A servo motor's stator core is a bonded stack, 80 mm long, of identical sheets. At 5,000 motors a year and 160 sheets in each, 800,000 are needed.

What the sheet must suit:
- Rotor: six poles, 26.1 mm outside diameter, 0.67 mWb a pole, up to 9,000 rpm.
- Winding: nine coils of 23 turns, 0.56 mm wire, wound in by hand. Each coil spans one pole pitch and each slot holds one coil side, inside a 0.2 mm paper liner and behind a wedge.
- Housing: aluminium, 48 mm bore, shrunk on hot.
- A 3 mm dowel through the housing reaches in to 22.95 mm from the axis and carries the torque when heat loosens the fit.

Material cost counts for more than the last watt of iron loss.

Nine coils with one side a slot make 18 slots. The sheet is M400-50A, 0.5 mm thick: an ordinary grade, accepted with its higher loss at 450 Hz. A progressive die is the only sensible route for 800,000 pieces.

The 27 mm bore leaves a 0.45 mm air gap. Teeth are parallel, 2.3 mm wide, so flux density stays even along them and the slots widen outward. Inside its liner and wedge a slot has about 17.4 mm² for 5.7 mm² of copper, a third, which hand winding can reach. The 1.6 mm slot mouth lets the wire in.

Behind the slots 3.65 mm of yoke carries half a pole's flux: 0.335 mWb over 3.65 x 80 mm is 1.15 T.

The outside is 48.1 mm, for 0.1 mm of shrink. One notch, 3.1 mm wide, takes the dowel. It lies behind a tooth, where it thins the yoke least.

CAD program (FreeCAD, mm):

```python
"""Stator lamination."""

import math

import FreeCAD as App
import Part
from FreeCAD import Vector

SHRINK = 0.1
STACK_BORE = 48
NOTCH_W = 3.1
NOTCH_FLOOR = 22.85
SHEET = 0.5
STATOR_BORE = 27
SLOTS = 18
TOOTH_W, SLOT_MOUTH, TIP_R, SHOULDER_R, SLOT_R, SLOT_CORNER = 2.3, 1.6, 14.1, 14.7, 20.4, 1.2


def outline(corners, z=0):
    """A polygon of (x, y, corner radius) at height z."""
    points = [Vector(x, y, z) for x, y, r in corners]
    bends = []
    for i, (x, y, radius) in enumerate(corners):
        p = points[i]
        if radius == 0:
            bends.append([p])
            continue
        back = (points[i - 1] - p).normalize()
        ahead = (points[(i + 1) % len(points)] - p).normalize()
        half = back.getAngle(ahead) / 2
        reach = radius / math.tan(half)
        middle = p + (back + ahead).normalize() * (radius / math.sin(half) - radius)
        bends.append([p + back * reach, middle, p + ahead * reach])
    edges = []
    for i, bend in enumerate(bends):
        edges.append(Part.LineSegment(bends[i - 1][-1], bend[0]).toShape())
        if len(bend) == 3:
            edges.append(Part.Arc(*bend).toShape())
    return Part.Face(Part.Wire(edges))


def slot_half(r, inset=0):
    """Half the width of a slot between parallel teeth."""
    return r * math.tan(math.pi / SLOTS) - (TOOTH_W / 2 + inset) / math.cos(math.pi / SLOTS)


def slot_room(inset, start):
    """A slot from radius start to its bottom, lying along +X."""
    end, corner = SLOT_R - inset, SLOT_CORNER - inset
    return [
        (start, -slot_half(start, inset), 0),
        (end, -slot_half(end, inset), corner),
        (end, slot_half(end, inset), corner),
        (start, slot_half(start, inset), 0),
    ]


def slot_outline():
    inner = STATOR_BORE / 2 - 1
    return [
        (inner, -SLOT_MOUTH / 2, 0),
        (TIP_R, -SLOT_MOUTH / 2, 0),
        *slot_room(0, SHOULDER_R),
        (TIP_R, SLOT_MOUTH / 2, 0),
        (inner, SLOT_MOUTH / 2, 0),
    ]


def slot_angle(k):
    """Slot 2 lies at the top, where the leads leave."""
    return 90 + (k - 2) * 360 / SLOTS


def stack_notch():
    return [
        (NOTCH_FLOOR, -NOTCH_W / 2, 0.25),
        (STACK_BORE / 2 + 0.4, -NOTCH_W / 2, 0),
        (STACK_BORE / 2 + 0.4, NOTCH_W / 2, 0),
        (NOTCH_FLOOR, NOTCH_W / 2, 0.25),
    ]


origin, axis, up = Vector(0, 0, 0), Vector(0, 0, 1), Vector(0, 0, SHEET)

slot = outline(slot_outline()).extrude(up)
slots = [slot.rotated(origin, axis, slot_angle(k)) for k in range(SLOTS)]
notch = outline(stack_notch()).extrude(up)

# The seam of the bore lies in a slot mouth, so each tooth tip is one face
bore = Part.makeCylinder(STATOR_BORE / 2, SHEET).rotated(origin, axis, slot_angle(0))

lamination = Part.makeCylinder((STACK_BORE + SHRINK) / 2, SHEET).cut(bore)
lamination = lamination.cut(slots + [notch])

result = lamination
Part.show(result)
```
